- Closes the outer end of a drone's arm tube and shows a position light, red or green, to people around it.
- Tube: 45 mm outside, 41 mm inside, with a small chamfer in the bore. An 11 mm hole for a hose, in its underside, starts 10.4 mm from the tube's end; leave it free.
- Lamp board to be held inside: eight-sided, 33 mm over its corners, 1.6 mm thick, LEDs facing outward, leads from behind.
- A motor clamp round the tube ends 0.9 mm short of the tube's end. Its slit, 1.5 mm wide, runs from the tube down to 42 mm below the axis; cover its open end.
- Room: a motor turns 38 mm above the tube's axis and overhangs the tube's end by 8 mm.
- Sun, rain, pesticide, hose washing, and knocks when the arm is folded.
- 1,200 pieces a year.

Light has to pass and knocks have to be survived, so the cap is clear polycarbonate and lens and plug are one moulding. At 1,200 a year a mould pays. Plain polycarbonate yellows in the sun, though, and the solvents in some pesticides crack it where it is under stress. So the material is a UV-stabilised grade, with a hard coat on all that stands outside the tube, as on car headlamps. The coat is sprayed on while a holder covers the spigot and shuts the room behind the lens, since glue holds better there on bare polycarbonate. A coated cap, glued into a tube, should then be tried with the pesticides in use.

A spigot 10 mm long, tapering from 40.8 to 40.4 mm, enters the 41 mm bore and leaves a thin gap for glue. Inside it, a room of about 36 mm ends in a step 8 mm beyond the tube's end, where the board is bonded. A narrower room in front takes the LEDs, under a 2.3 mm crown.

The flange is 2.5 mm thick. It covers the tube's end and hangs down 42 mm as a fin over the clamp's slit. Upward it stops at 31 mm, 7 mm below the motor. The fin is hollowed from its outer face so that it doesn't sink in moulding. Walls have at least 1 degree of draft, and inside corners are rounded, since polycarbonate cracks from sharp ones.

The part in CadQuery (millimetres):

```python
"""End cap, of UV-stabilised clear polycarbonate, hard-coated outside the tube; spigot and room stay bare for glue.
The lens of the position lamp, along z out of the tube; the fin hangs toward -y."""

import cadquery as cq

TIP_BOARD_Z = 8
INSIDE_R, ROOT_R = 1.2, 0.6  # in mouldings: between walls, and at the roots of ribs and bosses
DRAFT = 1


def symmetric(half):
    return half + [(-u, v) for u, v in reversed(half)]


def prism(half, z=0):
    """A low prism on z, its outline mirrored about the y axis."""
    return cq.Workplane(origin=(0, 0, z)).polyline(symmetric(half)).close().extrude(1)


def disc(d, z=0):
    return cq.Workplane(origin=(0, 0, z)).circle(d / 2).extrude(1)


def drafted(plan, height, angle=DRAFT):
    """A pad along z that narrows from the foot of the plan."""
    return plan.faces("<Z").wires().toPending().extrude(height, combine=False, taper=angle)


def turned(profile):
    """A profile of (radius, z) revolved about z."""
    return cq.Workplane("XZ").polyline(profile).close().revolve(360, (0, 0, 0), (0, 1, 0))


def end_cap_room():
    return [(0, -10), (18.5, -10), (18.3, 0), (18, TIP_BOARD_Z), (12, TIP_BOARD_Z), (11.5, 17), (0, 17)]


flange, fin, step, top, barrel = 2.5, 9, 10.3, 19.3, 40.6

plan = (
    disc(50)
    .rotate((0, 0, 0), (0, 0, 1), 90)  # the seam goes under the tongue
    .union(prism([(12.5, 0), (12.5, -34), (7, -42)]))
    .union(prism([(16, 0), (16, 31)]))
    .edges("|Z")
    .fillet(2.5)
)

ribs = cq.Workplane(origin=(0, 0, flange)).polarArray(21.6, 0, 360, 6).rect(5.2, 2.4).extrude(1)
ribbed = (
    disc(barrel, flange)
    .union(prism([(8, -14), (11.5, -20), (11.5, -33.6), (6.4, -41)], flange).edges("|Z").fillet(2))
    .union(ribs)
    .edges("|Z")
    .filter(lambda e: e.Center().y > -30)
    .fillet(ROOT_R)
)

pocket = (
    prism([(9.6, -15), (9.6, -33), (5.4, -39)], step)
    .cut(disc(barrel - 0.6, step))
    .edges("|Z")
    .fillet(1.5)
)
pocket = drafted(pocket, flange - step).faces("<Z").edges().fillet(INSIDE_R)

body = drafted(plan, flange).union(drafted(ribbed, step + 1 - flange, 2))
flange_top = body.faces("|Z").filter(lambda f: abs(f.Center().z - flange) < 0.01).val()
roots = [edge for wire in flange_top.innerWires() for edge in wire.Edges()]
body = body.newObject(roots).fillet(ROOT_R)

body = body.cut(turned([(0, top), (45, top), (45, fin), (23, fin), (19.5, step), (0, step)]))
body = body.union(turned([(0, -10), (20.2, -10), (20.4, 0), (14.4, step), (13.8, 18), (12.5, top), (0, top)]))
# it lies in the chamfer of the tube's bore
body = body.edges(cq.selectors.NearestToPointSelector((0, 0, 0))).fillet(ROOT_R)

body = body.cut(pocket).cut(turned(end_cap_room()))
corners = [(14.4, step), (18, TIP_BOARD_Z), (11.5, 17)]  # (radius, z)
body = (
    body.edges("%CIRCLE")
    .filter(lambda e: any(abs(e.radius() - r) < 0.01 and abs(e.Center().z - z) < 0.01 for r, z in corners))
    .fillet(INSIDE_R)
)

result = body
```
